A four-pole breaker is screwed against an earthed steel plate, and the screws that hold its live bars end flush in its back. This part insulates them from the plate. X is from the second pole, Y from mid-height.

- Live screw heads: 6.7 mm across, at X -25, 0, 25 and 50 mm, Y 32 and -32.5 mm. They warm up with the bars, which carry 100 A.
- Impulse voltage: 8 kV. Keep 8 mm from each live head to the part's edge.
- Seat: a recess in the breaker's back, 0.5 mm deep and 98.5 mm high about Y 0. It is open at both flanks; the back is 99 mm wide about X 12.5 mm.
- The breaker's mounting screws pass at Y ±56 mm.
- It must stay on while the breaker is handled.
- Quantity: 40,000 a year.

Distance round the edge decides the size. The outermost live screws stand at X -25 and 50 mm. A sheet 98 mm wide, centred between them, reaches 49 - 37.5 = 11.5 mm past their axes, or 8.1 mm past their heads. Upward and downward it reaches 13 mm or more past them.

The sheet is also 98 mm high, which leaves 0.25 mm at the top and bottom of the recess. It ends at Y ±49 mm, short of the mounting screws, so it needs no holes, and no hole can shorten the path to earth.

Aramid paper insulates well and doesn't melt on warm screw heads. At 0.5 mm it fills the recess, so the breaker still sits flat on its plate. A silicone adhesive holds it during handling. A plain outline with 2 mm corners is cut on a steel-rule die, which is cheap at 40,000 a year.

CAD program (build123d, mm):

```python
"""Back film, drawn about its own middle, which lies 12.5 to the right of the second pole (X 12.5, Y 0 in the brief)."""

from build123d import *

BACK_FILM_W, BACK_FILM_H, BACK_FILM_T = 98, 98, 0.5  # reaches 8 or more past the head of every live screw


def oblong(w, h, at=(0, 0), r=0):
    with BuildSketch() as sketch:
        with Locations(at):
            RectangleRounded(w, h, r) if r else Rectangle(w, h)
    return sketch.sketch


def pad(sketch, start, end, draft=0, mode=Mode.ADD, plane=Plane.XY):
    """Extrudes a sketch from one height over the plane to another; with draft it narrows on the way."""
    foot = Plane(plane.offset(start).origin, z_dir=plane.z_dir * (end - start))
    solids = extrude(plane.offset(start) * sketch, abs(end - start), dir=foot.z_dir, mode=Mode.PRIVATE).solids()
    if draft:
        solids = [solid.draft(solid.faces().sort_by(Axis(foot.origin, foot.z_dir))[1:-1], foot, draft) for solid in solids]
    add(solids, mode=mode)


with BuildPart() as film:
    pad(oblong(BACK_FILM_W, BACK_FILM_H, r=2), 0, BACK_FILM_T)

result = film.part
```
